Two O-rings of 3 mm cord seal a 15.9 mm turning shaft in a 20.7 mm bore, and this part shuts them in against oil at 60 kPa and up to 100 °C. From the end face of the moulded neck that it enters, the O-rings' near side is 17.5 mm deep, the 20.7 mm bore ends at 14.5 mm and widens to an M24 x 1.5 thread that starts at 13 mm and ends 2.5 mm below the face. A wave washer, 24.5 x 30 mm, 0.4 mm thick and 3.2 mm high when free, goes on the face; it must be possible to tighten the part by about 1.5 mm on a leak, a handle passes 13 mm above the face, and 5,000 are made a year.

The plug guides a steel shaft and must still unscrew from moulded resin after decades, so it is free-cutting brass. It is turned from 30 mm hexagon bar, which gives the spanner flats without milling.

A nose 20.5 mm across and 5 mm long slides in the seal bore and closes the room for the O-rings. Behind it a short cone leads up to the M24 x 1.5 thread. The plug reaches 19.5 mm below its hexagon, so the hexagon stands 2 mm off the neck when the O-rings have their proper room. Less the washer's 0.4 mm, that leaves 1.6 mm for tightening. The washer fills the gap and keeps the plug from turning.

The bore is 16 mm, 0.1 mm over the shaft. The hexagon is 5 mm high, which keeps its top 6 mm below the handle.

CAD program (build123d, mm):

```python
"""Packing plug.

Z = 0 is the hexagon's underside, 2 mm off the neck's end face, and +Z points out of the neck.
Sizes that end in _H are heights from the tank cover's underside, 38 mm below that end face.
"""

from build123d import *

NECK_H = 38
SEAL_BORE = 20.7
SEAL_H = 13
PACKING_L = 7.5
PLUG_H = SEAL_H + PACKING_L
PLUG_NOSE, PLUG_BORE, TAKE_UP = 5, 16, 2  # the hexagon stands off the neck, to be tightened on a leak
PLUG_THREAD = 24
PLUG_PITCH = 1.5
PLUG_AF = 30
PLUG_HEAD = 5


def outline(corners):
    """A face through corners (x, y), or (x, y, radius) where they are rounded."""
    with BuildSketch() as face:
        Polygon(*[corner[:2] for corner in corners], align=None)
        for x, y, radius in [corner for corner in corners if len(corner) == 3]:
            fillet(face.vertices().sort_by_distance((x, y, 0))[0], radius)
    return face.sketch


reach, nose_r = NECK_H + TAKE_UP - PLUG_H, SEAL_BORE / 2 - 0.1
with BuildPart() as plug:
    with BuildSketch():
        RegularPolygon(PLUG_AF / 2, 6, major_radius=False)
    extrude(amount=PLUG_HEAD)
    Cone(PLUG_AF / 2 - 0.5 + 2 * PLUG_HEAD, PLUG_AF / 2 - 0.5, PLUG_HEAD, align=(Align.CENTER, Align.CENTER, Align.MIN), mode=Mode.INTERSECT)
    with BuildSketch(Plane.XZ):  # nose and thread
        add(outline([(0, -reach), (nose_r, -reach), (nose_r, PLUG_NOSE - reach),
                     (PLUG_THREAD / 2, PLUG_NOSE + PLUG_PITCH - reach), (PLUG_THREAD / 2, 0), (0, 0)]))
    revolve(axis=Axis.Z)
    Hole(PLUG_BORE / 2)

result = plug.part
```
